Behind a coil winder's housing sits a motor 96 mm across, its axis at y = 178, z = 59 mm (x from the middle, y from the front foot line, z from the underside), and the housing's back must fit in front of it, between steel side walls 136 mm apart, from a sole at z = 6 to a roof at z = 176 with 1 mm inside radii. The motor's sensor pod reaches forward to y = 124 at x = 20 to 40, z = 52 to 66, and the sole's two rear M6 screws stand behind the housing's back at x = ±35, y = 109.5, on 11 mm washers. The back carries M12 cable glands, which stand out 22 mm, at (x, z) = (-54, 22), (-54, 48), (-18, 18) and (48, 22), an M12 fuse holder at (-54, 76), the M4 mains earth screw at (28, 19), and inside a circuit board with M3 points 79 x 57 apart about (10, 65). Inside the side walls, bearing collars 52 mm across lie at y = 74, z = 137.5, and the counting wheel between them must be reachable past a 130 x 50 cover, centred at z = 149 with M4 screws 118 x 34 apart; 2,000 a year.

No single upright plane suits both halves of this wall. The motor's front lies at y = 130. A wall at y = 120 would leave 10 mm in front of the motor and 4 mm in front of its sensor pod, too little for the 22 mm gland at z = 48. A wall at y = 102 leaves 28 mm, and 22 mm at the pod, where no gland stands, but higher up its inner face would touch the bearing collars, which reach back to y = 74 + 26 = 100. Nor can it stand much further back, as the washers of the sole's screws begin at y = 109.5 - 5.5 = 104: a flat wall at 103 would have 1 mm on either side, and a welded housing may be out by as much. A flat wall leaning back 3° from 102 at the sole would clear them all, but it would tilt the glands, the board and the cover, and lack the bends that stiffen the sheet. So the lower part stands at 102, and above z = 103 the wall steps out 18 mm at 45°.

It is 2 mm DC01, laser cut and bent twice. Steel also lets the earth screw bond the housing, with the paint masked round its hole.

The opening for the counting wheel is 104 x 38 mm. The cover laps it by 13 mm at the sides, where its screws go, and by 6 mm above and below. The gland and fuse holes are 12.2 mm. The board's 4.2 mm holes take clinched standoffs. The cover's screws pass through 4.5 mm holes into M4 nuts welded to the wall's inner face. Both top corners are chamfered 1 mm to clear the roof's folds.

CAD program (build123d, mm):

```python
"""Rear wall."""

from build123d import *

CLEAR = {3: 3.4, 4: 4.5, 5: 5.5, 6: 6.6}
HOUSING_W = 140
HOUSING_H = 178
LOWER_DEPTH = 102
UPPER_DEPTH = 120
STEP_Z = 103  # the rear wall steps out at 45 degrees
SHEET = 2
SHEET_R = 1
SOLE_T = 6
WALL_X = HOUSING_W / 2
INNER_X = WALL_X - SHEET
HATCH_W, HATCH_H, HATCH_Z = 104, 38, 149
COVER_SCREWS = (118, 34)
PORT_X, PORT_HOLE, MAINS_Z, LEAD_Z, FUSE_Z = -54, 12.2, 22, 48, 76
BRAKE_PORT_AT, TACHO_PORT_AT = (-18, 18), (48, MAINS_Z)  # the motor's sensor lead enters on the low-voltage side
EARTH_AT = (28, 19)  # a nut driver reaches the earth screw past a transformer that stands on the sole inside
CLINCH_HOLE = 4.2  # for self-clinching nuts and standoffs M3
POWER_AT = (10, 65)
POWER_SCREWS = (79, 57)


def grid(pitch, count=(2, 2), centre=(0, 0)):
    """Points in rows about a centre, from the lower left."""
    return [(centre[0] + (i - (count[0] - 1) / 2) * pitch[0], centre[1] + (j - (count[1] - 1) / 2) * pitch[1])
            for j in range(count[1]) for i in range(count[0])]


COVER_HOLES = grid(COVER_SCREWS, centre=(0, HATCH_Z))
PORTS = [(PORT_X, MAINS_Z), (PORT_X, LEAD_Z), (PORT_X, FUSE_Z), TACHO_PORT_AT, BRAKE_PORT_AT]
POWER_HOLES = grid(POWER_SCREWS, centre=POWER_AT)
WALL_FOLD = [(LOWER_DEPTH, SOLE_T), (LOWER_DEPTH, STEP_Z), (UPPER_DEPTH, STEP_Z + UPPER_DEPTH - LOWER_DEPTH), (UPPER_DEPTH, HOUSING_H - SHEET)]


def folded(path, thickness, radius, plane):
    """Section of a bent strip. The path is one of its faces; the metal lies to the left of it."""
    near = [Vector(point) for point in path]
    ways = [(b - a).normalized() for a, b in zip(near, near[1:])]
    sides = [Vector(-way.Y, way.X) for way in ways]
    far = [point + (a + b) * (thickness / (1 + a.dot(b))) for point, a, b in zip(near, sides[:1] + sides, sides + sides[-1:])]
    with BuildSketch(plane) as section:
        Polygon(*near, *far[::-1], align=None)
        for k in range(1, len(near) - 1):
            inside, outside = (far[k], near[k]) if ways[k - 1].cross(ways[k]).Z > 0 else (near[k], far[k])
            fillet(section.vertices().sort_by_distance(inside)[0], radius)
            fillet(section.vertices().sort_by_distance(outside)[0], radius + thickness)
    return section.sketch


with BuildPart() as wall:
    extrude(folded(WALL_FOLD, SHEET, SHEET_R, Plane.YZ), amount=INNER_X, both=True)
    chamfer(wall.edges().filter_by(Axis.Y).group_by(Axis.Z)[-1], SHEET_R)
    with BuildSketch(Plane.XZ):
        with Locations((0, HATCH_Z)):
            RectangleRounded(HATCH_W, HATCH_H, 4)
        with Locations(*COVER_HOLES):
            Circle(CLEAR[4] / 2)
        with Locations(*PORTS):
            Circle(PORT_HOLE / 2)
        with Locations(*POWER_HOLES):
            Circle(CLINCH_HOLE / 2)
        with Locations(EARTH_AT):
            Circle(CLEAR[4] / 2)
    extrude(amount=-UPPER_DEPTH, mode=Mode.SUBTRACT)

result = wall.part
```
